Between the upper and lower doors of a delivery robot, a trim piece closes the front under the upper deck. Heights run down from that deck's underside; x and y start at the centre of the body's plan.

- The visible face follows |x/229.5|^3.3 + |y/266|^3.3 = 1, forward of y 112.5 mm.
- Door edges lie at 13 and 43 mm down. Leave about 2 mm to each.
- The deck has holes for 3.5 mm screws at (0, 222) and (±150, 170).
- Behind the upper doors, whose inside is 3 mm in from the curve, 3 mm foam tape needs a backing that squeezes it by 30%.
- Door catches swing through at x 19 to 72 on both sides, down to 13.4 mm.
- From below, a key must reach lock tails near (±64, 203) and push them 6 mm toward (±206, 80).
- Only hands touch it. 3,000 a year.

A curved show face with a backing wall and screw points calls for an injection moulding, in black ABS. The strip stands 15 to 41 mm below the deck, which leaves 2 mm to each door edge. It is a shell of 2.5 mm, open underneath: a front wall with a top skin.

Three bosses rise 15 mm from the skin to the deck, cored for the 3.5 mm screws, which come from above and stay hidden.

A 2.2 mm wall rises from the skin to back the tape. Its face leans back with its draft, by about 0.15 mm up to the tape, so it starts 4.95 mm in from the curve at its foot. At the tape it is then about 5.1 mm in and stands 2.1 mm behind the doors, which squeezes 3 mm tape by 30%. With 5.1 mm at the foot, the gap would be about 2.25 mm and the squeeze only 25%. The wall is notched where the catches pass. The notches open upward, the way the part is drawn, so they need no slides.

Two slots in the skin, 16 × 4 mm, point along the locks' travel and let the key through.

CAD program (CadQuery, mm):

```python
"""Tier strip. z runs up from the floor under the robot, and the upper deck's underside lies at z = 620; +Y is forward."""

import math
import cadquery as cq

WIDTH = 459
DEPTH = 549
SIDES = (-1, 1)
PILOT = {2.9: 2.3, 3.5: 2.8, 4.2: 3.3}  # for thread-forming screws
DRAFT = 0.7
WALL = 3
BUMPER_LEAD = 4  # by which the robot's rear bumper stands out beyond its body
BELLY = BUMPER_LEAD - DEPTH / 2
TORSO = [  # z, half width, rear y, front y, fullness of the plan behind and in front (2 is an ellipse, 6 nearly square)
    (56, 215, -266, 263, 4.4, 4.3), (100, 220, -268, 266, 4.6, 4.2), (170, 224, -269.5, 267, 4.8, 3.9), (260, 227, -270, 267, 5, 3.6),
    (420, 229, BELLY, 267, 5, 3.4), (600, WIDTH / 2, BELLY, 266, 5, 3.3), (740, 229, -270, 263, 4.9, 3.3), (834, 226.5, -269, 254, 4.8, 3.3),
    (880, 223.5, -269, 246, 4.8, 3.3), (920, 219, -269, 235, 4.8, 3.3), (960, 213, -269, 220, 4.8, 3.3), (1000, 205, -269, 202, 4.8, 3.3),
    (1040, 189, -269, 182, 4.8, 3.3), (1090, 154, -269, 156, 4.8, 3.3)]
RING_POINTS = 64
DOOR_EDGE = [(112.5, 0), (112.5, 840), (115, 875), (126, 912), (150, 952)]  # y, z
STRIP_Z = (579, 605)
SILL_INSET = 4.95  # at the foot of the sill's face, which leans further in with its draft
SILL_T = 2.2
SILL_FULLER = 0.04
DECK_Z = 620
TRIM_SCREWS = [(0, 222), (-150, 170), (150, 170)]
HINGE_X = 206
HINGE_Y = 80
LOCK_AT = (22, 240)
LOCK = (42, 26, 13)
BOLT_STROKE = 6
LOCK_BACK = -BOLT_STROKE - LOCK[0]
HOOK_Z = -11
HOOK_WAY = (19, 72)
SILL_FOOT = STRIP_Z[1] - 0.5


def rod(d, length, draft):
    """A cone that hangs down from the origin; with draft it grows, or shrinks if that is negative."""
    end = d / 2 + length * math.tan(math.radians(draft))
    return cq.Solid.makeCone(d / 2, end, length, cq.Vector(0, 0, 0), cq.Vector(0, 0, -1))


def notch(x, half, z):
    """A notch along Y that opens upward from z, with draft."""
    points = [(x + s * (half + flare), z + 30 * flare) for s, flare in ((-1, 1), (-1, 0), (1, 0), (1, 1))]
    return cq.Workplane("XZ", origin=(0, 300, 0)).polyline(points).close().extrude(600)


def look_up(rows, at):
    """The columns of a table at a value of its first one, on a smooth curve that never overshoots."""
    k = min(max(sum(r[0] <= at for r in rows) - 1, 0), len(rows) - 2)
    step = rows[k + 1][0] - rows[k][0]
    t, values = (at - rows[k][0]) / step, []
    for c in range(1, len(rows[0])):
        rates = [(rows[i + 1][c] - rows[i][c]) / (rows[i + 1][0] - rows[i][0]) for i in (max(k - 1, 0), k, min(k + 1, len(rows) - 2))]
        start, end = (2 * p * q / (p + q) if p * q > 0 else 0 for p, q in zip(rates, rates[1:]))
        values.append((1 + 2 * t) * (1 - t) ** 2 * rows[k][c] + t * t * (3 - 2 * t) * rows[k + 1][c] + step * t * (1 - t) * ((1 - t) * start - t * end))
    return values


def plan(k, half, rear, front, full_rear, full_front):
    """Point k of a rounded plan, counted from +X toward the front."""
    c, s = math.cos(math.tau * k / RING_POINTS), math.sin(math.tau * k / RING_POINTS)
    full = full_front if s > 0 else full_rear
    r = (abs(c) ** full + abs(s) ** full) ** (-1 / full)
    return half * r * c, (front if s > 0 else -rear) * r * s


def level_ring(z, *sizes):
    return [cq.Vector(*plan(k, *sizes), z) for k in range(RING_POINTS)]


def ring_wire(ring):
    """A smooth closed line through a ring's points, in a front and a rear half."""
    half, ring = RING_POINTS // 2, ring + ring[:2]

    def way(k):
        return (ring[k + 1] - ring[(k - 1) % RING_POINTS]) * 0.5

    return cq.Wire.assembleEdges([
        cq.Edge.makeSpline(ring[k:k + half + 1], tangents=[way(k), way(k + half)], parameters=list(range(half + 1)), scale=False)
        for k in (0, half)])


def slab(like, rows, fuller=0):
    """A solid with the torso's plan at one height, through rows (z, inset)."""
    half, rear, front, *full = look_up(TORSO, like)
    wires = [ring_wire(level_ring(z, half - inset, rear + inset, front - inset, *(f + fuller for f in full))) for z, inset in rows]
    return cq.Workplane(obj=cq.Solid.makeLoft(wires, True))


def ahead_of(y):
    """The space in front of y, around the strip."""
    return cq.Workplane(origin=(0, y, 600)).box(600, 300, 100, centered=(True, False, True))


def lock_plane(side, z):
    """Under a deck, at the tip of a lock's bolt, which points away from the hinge."""
    tip = cq.Vector(side * LOCK_AT[0], LOCK_AT[1], z)
    return cq.Plane(origin=tip, xDir=tip - cq.Vector(side * HINGE_X, HINGE_Y, z), normal=(0, 0, 1))


def sill():
    """The wall that closes the gap under a tier's floor, with a way for each leaf's hook."""
    top = DECK_Z - 0.3
    slope = math.tan(math.radians(DRAFT))
    outer = slab(DECK_Z, [(z, SILL_INSET + (z - SILL_FOOT) * slope) for z in (SILL_FOOT, top)], SILL_FULLER)
    inner = slab(DECK_Z, [(z, SILL_INSET + SILL_T - (z - SILL_FOOT) * slope) for z in (SILL_FOOT - 1, top + 1)], SILL_FULLER)
    band = outer.cut(inner).intersect(ahead_of(DOOR_EDGE[0][0] + 2))
    for s in SIDES:
        band = band.cut(notch(s * sum(HOOK_WAY) / 2, (HOOK_WAY[1] - HOOK_WAY[0]) / 2, DECK_Z + HOOK_Z - 3.5))
    return band


def strip_body(depth=0):
    low, high = STRIP_Z
    return slab(low, [(low - depth, depth), (high - depth, depth + 0.5)])


strip = strip_body().cut(strip_body(2.5)).intersect(ahead_of(DOOR_EDGE[0][0])).union(sill())

# the slots through which a service key draws the bolts
for s in SIDES:
    strip = strip.cut(cq.Workplane(lock_plane(s, SILL_FOOT)).center(LOCK_BACK - 8, 0).box(16, 4, 2 * WALL))

# screw bosses that stand on the plate and end under the deck
height = DECK_Z - STRIP_Z[1]
boss = rod(7.4, height + 1, DRAFT)
pilot = rod(PILOT[3.5], height, -0.5)
screws = cq.Workplane(origin=(0, 0, DECK_Z)).pushPoints(TRIM_SCREWS)
strip = strip.union(screws.eachpoint(lambda loc: boss.moved(loc), True))
strip = strip.cut(screws.eachpoint(lambda loc: pilot.moved(loc), True))

result = strip
```
